Squeezing this handle drives the moving jaw of a pair of snips. Datum: jaw bolt's axis, x right, y to the tips.

- Pivot: 7.88 mm shank at (0, −28.5), 3.82 mm long between two faces; the handle must never bind.
- Drive pin: 5.5 mm tenon at (−3.5, −48.2), peened flush in front; 1.24 kN.
- Fixed handle, same layer: heel face at x = −0.6, y −58 to −63; side at x = 2.9, y −37 to −42; hollow of 9.1 mm radius round the pin. Its front face, 45° right and back from the pivot, stops opening at 30°.
- Latch: 3.08 mm rivet at (−6.3, −55.1), flush behind. A 2.2 mm peg, 4.75 mm from it, swings 14° round the rivet, with its middle position at (−10.7, −53.3).
- Spring: 3 mm stud at (−11.6, −69.7).
- Grip: outer edge through (−23.7, −87), (−20.3, −119), (−19.4, −153.5).
- Squeeze 250 N at y = −119.
- 40,000 a year.

Five holes and two stops, all in one layer, suit a flat blank: C45, 3.42 mm thick, drilled and toughened. Left unground, it keeps 0.4 mm of end float on its pivot, so scatter in the strip cannot bind it. The pivot's bore is reamed to 8 mm.

The drive pin carries the largest force, so the plate swells there to a boss of 8.5 mm radius. That leaves 5.75 mm of metal between the 5.5 mm hole and the boss's rim. Towards the latch rivet's hole there is 3.1 mm, and 1.9 mm at the front face, where the pin's countersink widens to 7.9 mm. A countersink in front takes the peened end, and one behind takes the latch rivet's head.

The heel is a straight face, and a spur 4.2 mm wide on the hub forms the opening stop. The peg's hole is 3.4 mm: 1.2 mm of freedom at 4.75 mm radius is 14°, so the hole itself ends the latch's throw.

The shank is most stressed near y = −79, where it is about 8 mm wide: 250 N × 40 mm gives some 270 MPa.

The part in FreeCAD (millimetres):

```python
"""Lever handle."""

import FreeCAD as App
import Part
from FreeCAD import Vector
import math

PLATE = 3.42  # 10 gauge cold-rolled strip
CORNER_R, SMALL_R = 1.7, 0.5
RIVET_AT = Vector(0, -28.5, 0)
RIVET_BORE = 8
PIN_ARM, PIN_ANGLE, SWING = 20, 10, 30
PIN_SEAT = 5.5
PIN_SINK = 7.9
GRIP_OUTER = [(17.6, -54), (20.1, -63), (22, -71), (23.7, -87), (22.7, -100), (20.3, -119), (19.5, -137), (19.4, -153.5)]
GRIP_INNER = [(10.8, -153.5), (9.3, -140), (9.2, -128), (10.2, -111), (11.4, -90), (10.4, -79)]
GRIP_WALL = 2.2
NECK = [(11.2, -39.7), (12.3, -44.5)]
LUG = [(8.3, -73.5), (6.5, -68.4)]  # carries the spring's stud
HEEL = [(-0.6, -63.3), (-0.6, -55)]  # the face on which the handles shut
HEEL_ROOT_X = -4.9
SIDE_X = 2.3
SIDE_GAP = 0.6
BOSS_R = 8.5  # the lever swells round the drive pin's seat, into a hollow of the right handle
HUB_R, SPUR_R, SPUR_WIDE, STOP_ANGLE = 6.7, 9.3, 4.2, -45  # the lever's spur is the opening stop
LATCH_AT = Vector(-6.3, -55.1, 0)
LATCH_ANGLE = -37
LATCH_THROW = 14
PEG_AT = Vector(-4.4, -1.8, 0)
PEG_HOLE = 3.4
LATCH_HOLE = 3.2
LATCH_SINK = 4.5
STUD_D = 3
COIL_R = 5.2
COIL_Y = -93.5
HOOK_X, HOOK_Y = 9.1, -69.3
HOOK_R = 2.5
REACH = math.hypot(HOOK_X, HOOK_Y - COIL_Y)
SPLAY = math.degrees(math.asin(HOOK_X / REACH) - math.asin(COIL_R / REACH))
UP = Vector(0, 0, 1)


def flip(points):
    return [Vector(-x, y, 0) for x, y in points]


def turn(v, angle):
    """The vector v turned by angle degrees about Z."""
    c, s = math.cos(math.radians(angle)), math.sin(math.radians(angle))
    return Vector(v.x * c - v.y * s, v.x * s + v.y * c, 0)


def polar(centre, radius, angle):
    """The point at that radius from centre, angle degrees left of straight back."""
    return centre + turn(Vector(0, -radius, 0), -angle)


def upright(body):
    """The upright edges of a body."""
    return [e for e in body.Edges if abs(e.tangentAt(e.FirstParameter).z) > 0.99]


def corners(body, points):
    """The upright edges of a body nearest to those points."""
    edges = upright(body)
    return [
        min(edges, key=lambda e: e.CenterOfMass.distanceToPoint(Vector(x, y, PLATE / 2)))
        for x, y in points
    ]


PIN_AT = polar(RIVET_AT, PIN_ARM, PIN_ANGLE)
PEG_HOLE_AT = LATCH_AT + turn(PEG_AT, LATCH_ANGLE - LATCH_THROW / 2)
EYE_AT = Vector(-HOOK_X, HOOK_Y, 0) - turn(Vector(HOOK_R, 0, 0), SPLAY)


def shank(head):
    """The shank, one wall inside its grip, closed by the corners of head."""
    outer = flip(NECK + [(x - GRIP_WALL, y) for x, y in GRIP_OUTER])
    inner = flip([(x + GRIP_WALL, y) for x, y in GRIP_INNER] + LUG[:1])

    curve = Part.BSplineCurve()
    curve.interpolate(Points=outer)
    back = curve.toShape()

    # the end of the shank is an arc tangent to its back
    start = back.tangentAt(back.LastParameter)
    chord = inner[0] - outer[-1]
    along = chord / chord.Length
    middle = outer[-1] + (start + along) * (chord.Length / (2 * (1 + start.dot(along))))
    end = Part.Arc(outer[-1], middle, inner[0]).toShape()
    leave = along * (2 * start.dot(along)) - start

    curve = Part.BSplineCurve()
    curve.interpolate(Points=inner, InitialTangent=leave, FinalTangent=Vector(0.7, 1, 0))
    front = curve.toShape()

    rest = Part.makePolygon([inner[-1]] + flip(LUG[1:]) + head + [outer[0]])
    outline = Part.Wire([back, end, front] + rest.Edges)
    return Part.Face(outline).extrude(UP * PLATE)


def lever_blank():
    x = SIDE_X - SIDE_GAP
    heel = [(HEEL_ROOT_X, HEEL[0][1]), *HEEL]
    head = [Vector(px, py, 0) for px, py in [*heel, (x, PIN_AT.y), (x, RIVET_AT.y)]]
    head.append(polar(RIVET_AT, HUB_R, 105))
    hub = Part.makeCylinder(HUB_R, PLATE, RIVET_AT)
    boss = Part.makeCylinder(BOSS_R, PLATE, PIN_AT)
    spur_angle = STOP_ANGLE + SWING
    spur = Part.makeBox(SPUR_R, SPUR_WIDE, PLATE)
    spur = spur.makeFillet(SMALL_R, upright(spur))
    spur.Placement = App.Placement(RIVET_AT, App.Rotation(UP, spur_angle))
    body = shank(head).multiFuse([hub, spur, boss]).removeSplitter()

    spur_top = RIVET_AT + turn(Vector(HUB_R - 1, SPUR_WIDE, 0), spur_angle)
    spur_foot = RIVET_AT + turn(Vector(HUB_R, 0, 0), spur_angle)
    rounded = [
        *heel,
        (x, PIN_AT.y + BOSS_R),
        (x, RIVET_AT.y - HUB_R),
        (spur_top.x, spur_top.y),
    ]
    body = body.makeFillet(CORNER_R, corners(body, rounded))
    return body.makeFillet(SMALL_R, corners(body, [(spur_foot.x, spur_foot.y)]))


lever = lever_blank()
for place, size in (
    (PIN_AT, PIN_SEAT),
    (RIVET_AT, RIVET_BORE),
    (PEG_HOLE_AT, PEG_HOLE),
    (EYE_AT, STUD_D),
    (LATCH_AT, LATCH_HOLE),
):
    lever = lever.cut(Part.makeCylinder(size / 2, PLATE + 2, place - UP))
lever = lever.cut(Part.makeCone(PIN_SINK / 2, 0, PIN_SINK / 2, PIN_AT + UP * PLATE, -UP))

# the latch rivet's head is sunk from behind
lever = lever.cut(Part.makeCone(LATCH_SINK / 2, 0, LATCH_SINK / 2, LATCH_AT, UP))

result = lever
Part.show(result)
```
